Under the cloth of a powered glove, something has to clamp each finger block from the skin side. The block sends two nylon pegs, 2.8 mm in diameter and 9 mm apart, down through 2 mm of neoprene. Before fastening they reach 3.1 mm below the block's floor; their ends are then upset with a straight punch. The cloth should end up squeezed by 0.7 mm.

Nothing hard may stand proud toward the finger. A soft liner with round ends, 24 × 16 mm, is cemented over the part afterwards and must reach the cloth all round it. The block can be pulled away from the cloth with 40 N. Yearly need: 380,000.

The plate spreads the pegs' pull over soft cloth and gives their heads somewhere to sink. I make it 18 × 11 mm with round ends, which leaves the liner 2.5 mm or more of cloth to grip all round. Inside its rounded edges it bears on about 139 mm², so 40 N presses the cloth with 0.29 MPa.

It is 1.2 mm thick. With the cloth at 1.3 mm, its skin side lies 2.5 mm below the block, and 0.6 mm of each peg stands out for staking. That material fills a 90° countersink, 4.4 mm wide, and ends flush. The 3 mm holes leave the pegs 0.2 mm of play.

Glass-filled nylon, injection moulded in a plain two-part tool, suits the number and matches the pegs. The edges are rounded by 0.4 mm, as they lie close to a finger.

CAD program (build123d, mm):

```python
"""Backing plate. The origin is at mid-thickness, 1.9 mm below the block's floor once staked; -Z points to the skin."""

from build123d import *

PEG_PITCH = 9
PEG_HOLE = 3
HEAD_D = 4.4
PLATE_L = 18
PLATE_W = 11
PLATE_T = 1.2

# Clamps the cloth from inside; the holder's pegs are staked flush into it
with BuildPart() as plate:
    with BuildSketch():
        SlotOverall(PLATE_L, PLATE_W)
    extrude(amount=PLATE_T / 2, both=True)
    fillet(plate.edges().filter_by(Plane.XY), PLATE_T / 3)
    with Locations(Pos(0, 0, -PLATE_T / 2) * Rot(180, 0, 0)), GridLocations(PEG_PITCH, 0, 2, 1):
        CounterSinkHole(PEG_HOLE / 2, HEAD_D / 2, counter_sink_angle=90)

result = plate.part
```
